- Carries one forearm rest and one thigh strap of a patient lift, and slides in a fixed arm to suit the user.
- Datum: the arm's mouth. Its bore is Ø23.1 and 90 mm deep, and a clamp closes it.
- A Ø5 cross pin in this part runs in slots of the arm, between 55.5 and 80.5 mm inside the mouth. In the usual setting it stands at 75 mm.
- In that setting the forearm rest is welded on top, from 8 to 180 mm behind the mouth, and the strap hangs 151 mm behind it.
- Pulled right out, everything moves back 20 mm.
- Worst load: the whole user, 1,334 N down at the strap, without permanent bending.
- A push-in plug closes the rear end.
- Keep it light; wiped daily; 200 a year.

Bending at the arm's mouth decides this part. Pulled out, the moment is 1,334 × 171 mm = 228 N m. The bore fixes the outside at Ø23, so only the wall is free. At 7 mm the section has 1,166 mm³ and sees 195 MPa, just under the 205 at which welded 304 yields.

That wall is needed only near the mouth. From the rear the tube is drilled out to Ø18 for 130 mm; where that ends the stress is about 177 MPa. The front end is drilled to Ø15 for 35 mm. The rear hole also takes the plug.

Ø23 × 7 is not a stock tube, and common cold-drawn tube may be 0.1 mm oversize, which fills the bore. Bright round bar drawn to h9 measures 22.95 to 23.00 mm and slides as it comes, so it is sawn to 266 mm, drilled out from both ends, drilled Ø9 through the 101 mm between, and cross-drilled. The Ø5 hole sits 9 mm from the front end, where there is almost no bending. Pulled out to the stop, 64 mm of tube stays in the arm.

CAD program (build123d, mm):

```python
"""Slide tube.

The origin is the middle of its rear end, and z runs forward into the arm, whose mouth is at z = 182 in the usual setting. The cross pin lies level, along y.
"""

import math
from build123d import *

SLIDE_D = 23
SLIDE_WALL = 7
SLIDE_LENGTH = 266
SLIDE_REAR_RELIEF, SLIDE_FRONT_RELIEF = (18, 130), (15, 35)  # diameter and depth
STOP_PIN_D = 5
STOP_PIN_END = 9


def tan(degrees):
    return math.tan(math.radians(degrees))


def outline(points, plane=Plane.XY):
    with BuildSketch(plane) as sketch:
        with BuildLine():
            Polyline(*points, close=True)
        make_face()
    return sketch.sketch


def half_section(outside, inside=None):
    """Half of a turned piece about z, from rows of diameter and z that run the same way outside and inside."""
    inside = inside or [(0, outside[0][1]), (0, outside[-1][1])]
    return outline([(d / 2, z) for d, z in [*outside, *reversed(inside)]], Plane.XZ)


def ring(outer, inner, z0, z1):
    return half_section([(outer, z0), (outer, z1)], [(inner, z0), (inner, z1)])


def cross_hole(at, way, d, length=200):
    """Cuts a round hole, centred on a point, in the piece that is being built."""
    with Locations(Plane(at, z_dir=way)):
        Cylinder(d / 2, length, mode=Mode.SUBTRACT)


def blind_hole(d, mouth, depth):
    """Drills along z from `mouth` into the piece that is being built; a negative depth goes down."""
    floor, point = mouth + depth, math.copysign(d / 2 / tan(59), depth)
    revolve(outline([(0, mouth), (d / 2, mouth), (d / 2, floor), (0, floor + point)], Plane.XZ), Axis.Z, mode=Mode.SUBTRACT)


def tube(d, wall, z0, z1, notches=()):
    """A tube along z, notched (point, direction, diameter) to sit on others."""
    with BuildPart() as part:
        revolve(ring(d, d - 2 * wall, z0, z1), Axis.Z)
        for notch in notches:
            cross_hole(*notch)
    return part.part


SLIDE_TUBE = (SLIDE_D, SLIDE_WALL, 0, SLIDE_LENGTH)
STOP_PIN_Z = SLIDE_LENGTH - STOP_PIN_END

with BuildPart() as part:
    add(tube(*SLIDE_TUBE))
    blind_hole(SLIDE_REAR_RELIEF[0], 0, SLIDE_REAR_RELIEF[1])
    blind_hole(SLIDE_FRONT_RELIEF[0], SLIDE_LENGTH, -SLIDE_FRONT_RELIEF[1])
    cross_hole((0, 0, STOP_PIN_Z), (0, 1, 0), STOP_PIN_D)

result = part.part
```
